A brush roller on a pool crawler is driven by a T5 toothed belt, 10 mm wide, from a 16-tooth pulley at 72 rpm, and should turn at 44 rpm. Design the wheel on the roller's end. From the journal's shoulder at z 0, the roller ends in a 12 mm hexagon that tapers slightly outward, with a flared root and a 4.2 mm screw in its end. The belt's middle runs at z 7.4. A flat steel disc, 46 mm in diameter, is clamped on at z 13.3 and keeps the belt from running off outward. The worst torque is 2.44 N m, if one roller takes its motor's full limit. It runs wet, with sand about, and 40,000 are needed a year.

The speeds fix the teeth: 16 x 72 / 44 gives 26, which makes the pulley 40.5 mm over its teeth. At 2.44 N m the belt pulls 118 N at the 20.7 mm pitch radius.

I mould it in acetal, which holds a tooth shape well and neither rusts nor swells much in water. The inner flange is part of the pulley, 46 mm across and 1.5 mm thick. The outer side stays open for the steel disc, so the teeth draw straight out of the mould. The lane between the two is 11.8 mm, room for the 10 mm belt.

The hexagonal hole follows the shaft's taper with about 0.12 mm of play, and its mouth is flared to clear the root. A solid wheel would sink, so six pockets leave about 2 mm under the teeth, a wall round the hexagon of 2.5 mm at its corners and 3.4 mm at its flats, and six ribs between them.

The part in FreeCAD (millimetres):

```python
"""Roller pulley."""

import math
import FreeCAD as App
import Part
from FreeCAD import Vector

PIN_DRAFT = 0.6  # ribs, bosses and bores
COVE = 1.2
STUB_AF = 12
PITCH = 5
BELT_TOOTH = 1.2
CORD_DEPTH = 0.42
ROLLER_TEETH = 26
LANE, FLANGE_T = 11.8, 1.5
PULLEY_L = LANE + FLANGE_T


def slope(angle):
    return math.tan(math.radians(angle))


def polar(radius, angle):
    return radius * math.cos(math.radians(angle)), radius * math.sin(math.radians(angle))


def outline(corners, height, inset=0.0):
    """A closed outline at a height through counterclockwise corners (x, y), moved inward by inset."""
    points = [Vector(x, y, height) for x, y in corners]
    moved = []
    for k, point in enumerate(points):
        come = (point - points[k - 1]).normalize()
        go = (points[(k + 1) % len(points)] - point).normalize()
        turn = math.atan2(come.cross(go).z, come.dot(go))
        along = come + go
        left = Vector(-along.y, along.x, 0).normalize()
        moved.append(point + left * (inset / math.cos(turn / 2)))
    return Part.makePolygon(moved + moved[:1])


def oblong(x0, x1, y0, y1):
    return [(x1, y0), (x1, y1), (x0, y1), (x0, y0)]


def stack(corners, levels):
    """A drafted solid: the outline at each level (height, inset)."""
    return Part.makeLoft([outline(corners, height, inset) for height, inset in levels], True, True)


def drafted(corners, start, end, angle, inset=0.0):
    """The outline drawn from start to end, narrowing by the angle."""
    return stack(corners, [(start, inset), (end, inset + abs(end - start) * slope(angle))])


def hexagon(across_flats):
    return [polar(across_flats / math.sqrt(3), 60 * k) for k in range(6)]


def coved(pocket, radius):
    """A pocket with round corners; it opens at the top."""
    edges = [e for e in pocket.Edges if e.CenterOfMass.z < PULLEY_L]
    return pocket.makeFillet(radius, edges)


def pitch_radius(teeth):
    return teeth * PITCH / (2 * math.pi)


def tip_radius(teeth):
    return pitch_radius(teeth) - CORD_DEPTH


def toothed(teeth):
    """A T5 pulley's outline, with a groove on the x axis."""
    tip = tip_radius(teeth)
    root = tip - BELT_TOOTH - 0.3
    groove = [(tip, -1.55), (root, -0.85), (root, 0.85), (tip, 1.55)]
    return [polar(r, 360 * k / teeth + math.degrees(across / r)) for k in range(teeth) for r, across in groove]


def cored(hub, rim, start, end, ribs):
    """The pockets between a wheel's hub and rim, with ribs between them."""
    base = Vector(0, 0, end)
    outer = Part.makeCone(rim - 0.2, rim, start - end, base)
    inner = Part.makeCone(hub + 0.2, hub, start - end, base)
    rib = drafted(oblong(0, rim + 1, -0.9, 0.9), 2 * end - start, 2 * start - end, PIN_DRAFT, -0.15)
    turned = [rib.rotated(Vector(0, 0, 0), Vector(0, 0, 1), 360 * k / ribs) for k in range(ribs)]
    return outer.cut(inner).cut(turned)


FLANGE_D = 46


def make_roller_pulley():
    flange = Part.makeCylinder(FLANGE_D / 2, FLANGE_T)
    teeth = drafted(toothed(ROLLER_TEETH), FLANGE_T, PULLEY_L, PIN_DRAFT)
    pulley = flange.fuse(teeth).removeSplitter()
    pockets = cored(9.3, tip_radius(ROLLER_TEETH) - 3.6, PULLEY_L + 0.1, 2, 6)
    pulley = pulley.cut([coved(pocket, COVE) for pocket in pockets.Solids])
    return pulley.cut(stack(hexagon(STUB_AF), [(0, -1.2), (1.2, -0.06), (PULLEY_L, 0.07)]))


result = make_roller_pulley()
Part.show(result)
```
